A palletizing robot keeps its gripper level through parallelogram links. This one runs from the turret to the elbow, beside the lower arm. X runs from its lower pivot to its upper one, Y toward the lower arm, W outward from the robot's midplane.

- Pivots at X 0 and X 800, with parallel pins of 25 mm. Each carries two sealed ball bearings, 25 × 47 × 12, side by side from W 31 to 55, which must be replaceable.
- At both pivots the neighbours begin at W 60; between them the bar must stay above W 30.
- The lower arm's round head, radius 100 mm, lies in the link's plane. When the arm runs hard into its stop, the head's centre comes to X 554, Y 84.
- The link is pushed and pulled with up to 2 kN.
- It hangs high on the moving arm, so keep it light. Needed: 300 a year.

A straight bar can't pass: at the stop the arm's head reaches 16 mm beyond the line between the pivots. The link therefore bows away by about 64 mm at its middle, which leaves some 11 mm to the head.

The bow turns push into bending: 2,000 N × 0.061 m = 122 N m beside the pockets. The bar is 22 mm thick and about 50 mm wide there, so the stress is some 17 MPa with the direct load. That is modest for A356, so the bar can have two pockets, 8 mm deep, to save weight.

Sand casting gives the bowed shape, the pockets and the thicker eyes in one piece, from a pattern alone. The eyes are machined from W 25 to 58, and two M6 threads are tapped in the bar's outer face. Each bore has a lip on the outer side and a circlip groove on the inner, so the bearings press in from one side and come out again.

CAD program (CadQuery, mm):

```python
"""Rear link."""

import math
import cadquery as cq

ARM_L = 800
DRAFT = 2  # on castings
TIGHT = 0.01
LEAD_IN = 0.5
EYE_R, EYE_W, BAR_W, LINK_PARTING = 31, (25, 58), (33, 55), 44
BEARING_D = 47
BEARING_W = 12
LIP_D = 41
LIP_W = 55
GROOVE_D = 49.5
GROOVE_W = 1.85
SEAT_D = BEARING_D - TIGHT
REAR_DIMPLES = [(392, -63), (732, -17)]
THREAD = {3: (0.5, 2.5, 3.4, 6.5, 5.5, 2.5), 4: (0.7, 3.3, 4.5, 8, 7, 3), 5: (0.8, 4.2, 5.5, 10, 8.5, 4), 6: (1, 5, 6.6, 11, 10, 5), 8: (1.25, 6.8, 9, 15, 13, 6), 10: (1.5, 8.5, 11, 18, 16, 8), 12: (1.75, 10.2, 13.5, 20, 18, 10)}


def level(z):
    return cq.Workplane("XY", origin=(0, 0, z))


def bore(body, points, z, d, depth):
    """A flat-bottomed hole under each place."""
    return body.copyWorkplane(level(z)).pushPoints(points).circle(d / 2).cutBlind(-depth)


def tapped(body, points, z, d, depth):
    """A blind thread, with its tap drill three pitches deeper."""
    body = bore(body, points, z, d, depth)
    return bore(body, points, z, THREAD[d][1], depth + 3 * THREAD[d][0])


def half_section(at, outward, width, depth, edge, taper):
    """Half of a pocket's section, open along its middle, with the floor's edge rounded."""
    lean = math.radians(taper)
    floor = width / 2 - depth * math.tan(lean)
    run = edge / math.tan((math.pi / 2 + lean) / 2)
    plane = cq.Plane(at, outward, outward.cross(cq.Vector(0, 0, 1)))
    return (
        cq.Workplane(plane)
        .moveTo(0, -depth)
        .lineTo(floor - run, -depth)
        .tangentArcPoint((floor + run * math.sin(lean), -depth + run * math.cos(lean)), relative=False)
        .lineTo(width / 2, 0)
        .lineTo(0, 0)
    )


def arc_slot(points, width, z, depth, edge, taper):
    """A drafted pocket along an arc, anticlockwise, with round ends."""
    start, middle, end = [cq.Vector(x, y, z) for x, y in points]
    center = cq.Edge.makeThreePointArc(start, middle, end).arcCenter()
    radius = (start - center).Length
    angle = math.degrees((start - center).getAngle(end - center))
    size = (width, depth, edge, taper)
    slot = half_section(start, start - center, *size).mirrorY().revolve(angle, (-radius, 0), (-radius, 1))
    for at, outward in ((start, center - start), (end, end - center)):
        slot = slot.union(half_section(at, outward, *size).close().revolve(180, (0, 0), (0, 1)))
    return slot


REAR_BAR = [(0, -24), (375, -113), (ARM_L, -28), (ARM_L, 20), (400, -60), (0, 27)]  # bowed to pass the lower arm's head
REAR_POCKETS = [[(92, -19), (215, -47), (335, -61)], [(450, -61), (575, -47), (690, -25)]]

eyes = [(0, 0), (ARM_L, 0)]

# The bar, drafted both ways from the parting plane
outline = (
    cq.Sketch()
    .polygon(REAR_BAR + REAR_BAR[:1])
    .vertices("not(<X or >X)")
    .fillet(1000)
    .reset()
    .vertices("<X or >X")
    .fillet(6)
    .reset()
)
link = (
    level(LINK_PARTING)
    .placeSketch(outline)
    .extrude(BAR_W[1] - LINK_PARTING, taper=DRAFT)
    .faces(">Z")
    .edges()
    .fillet(3)
    .mirror("XY", (0, 0, LINK_PARTING), union=True)
)

# The eyes, up to their machined faces
low_r, high_r = [EYE_R - abs(w - LINK_PARTING) * math.tan(math.radians(DRAFT)) for w in EYE_W]
eye = (
    cq.Workplane("XZ")
    .polyline([(0, EYE_W[0]), (low_r, EYE_W[0]), (EYE_R, LINK_PARTING), (high_r, EYE_W[1]), (0, EYE_W[1])])
    .close()
    .revolve(360, (0, 0), (0, 1))
)
for x, y in eyes:
    link = link.union(eye.translate((x, y, 0)))

for pocket in REAR_POCKETS:
    link = link.cut(arc_slot(pocket, 28, BAR_W[1], depth=8, edge=3, taper=8))

# Bearing seats, with a lip above and a ring groove below
link = bore(link, eyes, EYE_W[1], LIP_D, EYE_W[1] - LIP_W)
link = bore(link, eyes, LIP_W, SEAT_D, LIP_W - EYE_W[0])
link = link.faces("<Z").edges(cq.selectors.RadiusNthSelector(0)).chamfer(LEAD_IN)
link = bore(link, eyes, LIP_W - 2 * BEARING_W, GROOVE_D, GROOVE_W)

link = bore(link, REAR_DIMPLES, BAR_W[1], 15, 3)
link = tapped(link, REAR_DIMPLES, BAR_W[1] - 3, 6, 10)

result = link
```
